A telescopic lift arm slides by hand, greased, one box tube in another. The inner tube is loose in height, and the arm sags by that play. A piece on top of the inner tube's hidden end should take up most of it.

- Inner tube: 75 mm wide, 80 mm high, corners of 12 mm radius.
- Outer tube: 84 x 84 mm inside, with inner corners of up to 8 mm radius.
- Shoes 3.5 mm thick on both flanks of the inner tube's hidden end let it shift sideways by 1 mm each way from the middle.
- At full reach 182 mm of the inner tube remains inside, and the pad is 875 mm from the hidden end.
- Sag at the pad from this play: 12 mm at most. Keep at least 1.5 mm of play, as rolled tubes vary.
- In the proof test the piece is pressed against the outer tube's roof with 79 kN.

Quantity: 4,000 a year.

The tubes differ by 4 mm in height. The inner tube tips about the outer tube's mouth, 182 mm from the hidden end and 693 mm from the pad, which would let the pad sag by 4 x 693 / 182 = 15 mm. A 2 mm saddle leaves 2 mm of play, so the sag falls to about 8 mm and the tubes still slide.

The width follows from the outer tube's corners. Between them the roof is flat for at least 68 mm, and a saddle of 64 mm stays 2 mm clear on each side. The shoes let it shift by only 1 mm, so it never rides up on a radius. That is wider than the flat top of its own tube, so its edges stand over the rounded corners and are welded down to the flanks. The load then goes into the flanks, and not into the middle of the tube's top.

At 70 mm long it bears at 79 kN / 4,480 mm² = 18 MPa on average. It is a plain rectangle of S355, laser-cut and coated after welding.

The part in CadQuery (millimetres):

```python
"""Wide saddle."""

import cadquery as cq

OUTER = (100, 100, 8)
SHOE_L = 70
SADDLE_T = 2

size = OUTER
t = SADDLE_T

result = cq.Workplane("XY").box(
    SHOE_L, size[0] - 4 * size[2] - 4, t, centered=(False, True, False)
)
```
